Heavy cables have to be screwed to circuit boards in a battery unit, and taken off again for service. Design the terminal that stands on the board.

- It carries up to 70 A into the board's copper.
- The board is 1.6 mm thick; its plated holes may be up to 2.5 mm wide.
- An M5 × 8 screw with a 1.2 mm spring washer clamps a ring lug 0.8 mm thick. It is tightened to 4.5 N m from the component side, and its tip must not touch the board.
- The next terminal, of opposite polarity, is 16 mm away, centre to centre.
- The air is dry and warm.
- Eight per product make 400,000 a year.

A nut soldered flat to the board would leave the screw's tip nowhere to go, so I raise the contact face on a bridge. Under the lug and washer the 8 mm screw reaches 6 mm below that face. A height of 9 mm keeps its tip 3 mm off the board.

The bridge is 16 mm long and 12 mm wide, which leaves 4 mm to the next terminal. It is bent from 1.2 mm copper. Each side wall carries half the current: 35 A over 14.4 mm² is 2.4 A/mm². The short legs run at 5.1 A/mm².

Six legs of 1.9 × 1.2 mm spread the current in the board and resist the screw's torque. They stand about 8 mm from the centre, so 4.5 N m puts some 93 N on each. Their diagonal is 2.25 mm and fits the 2.5 mm holes; 1.2 mm shows on the far side for the solder.

A 6.4 mm hole in the top takes an M5 clinch nut, because 1.2 mm of copper is too thin for a thread. Progressive stamping suits the quantity, and tin plating helps the soldering.

CAD program (FreeCAD, mm):

```python
"""Board terminal. A bridge on six solder legs, with a clinch nut under it."""

import FreeCAD as App
import Part
from FreeCAD import Vector

SIDES = (1, -1)  # right, left
TERMINAL_W, TERMINAL_L, TERMINAL_H, TERMINAL_T, LEG_W, LEG_L, LEG_PITCH = 12, 16, 9, 1.2, 1.9, 2.8, 4.1
TERMINAL_LEGS = [(s * (TERMINAL_L - TERMINAL_T) / 2, t * LEG_PITCH) for s in SIDES for t in (1, 0, -1)]
CLINCH_HOLE = 6.4


def both_sides(half):
    return half + [(-u, v) for u, v in reversed(half)]


def round_bends(shape, x, z, radius):
    """Rounds the two edges along y at (x, z) and (-x, z)."""
    edges = [e for e in shape.Edges
             if abs(abs(e.CenterOfMass.x) - x) < 1e-5 and abs(e.CenterOfMass.z - z) < 1e-5]
    return shape.makeFillet(radius, edges)


outer, inner, t = TERMINAL_L / 2, TERMINAL_L / 2 - TERMINAL_T, TERMINAL_T

corners = both_sides([(outer, TERMINAL_H), (outer, 0), (inner, 0), (inner, TERMINAL_H - t)])
points = [Vector(x, -TERMINAL_W / 2, z) for x, z in corners]
profile = Part.Face(Part.makePolygon(points + points[:1]))
terminal = profile.extrude(Vector(0, TERMINAL_W, 0))
terminal = round_bends(terminal, inner, TERMINAL_H - t, t)
terminal = round_bends(terminal, outer, TERMINAL_H, 2 * t)

legs = [Part.makeBox(t, LEG_W, LEG_L, Vector(x - t / 2, y - LEG_W / 2, -LEG_L)) for x, y in TERMINAL_LEGS]
terminal = terminal.multiFuse(legs).removeSplitter()

terminal = terminal.cut(Part.makeCylinder(CLINCH_HOLE / 2, t, Vector(0, 0, TERMINAL_H - t)))

result = terminal
Part.show(result)
```
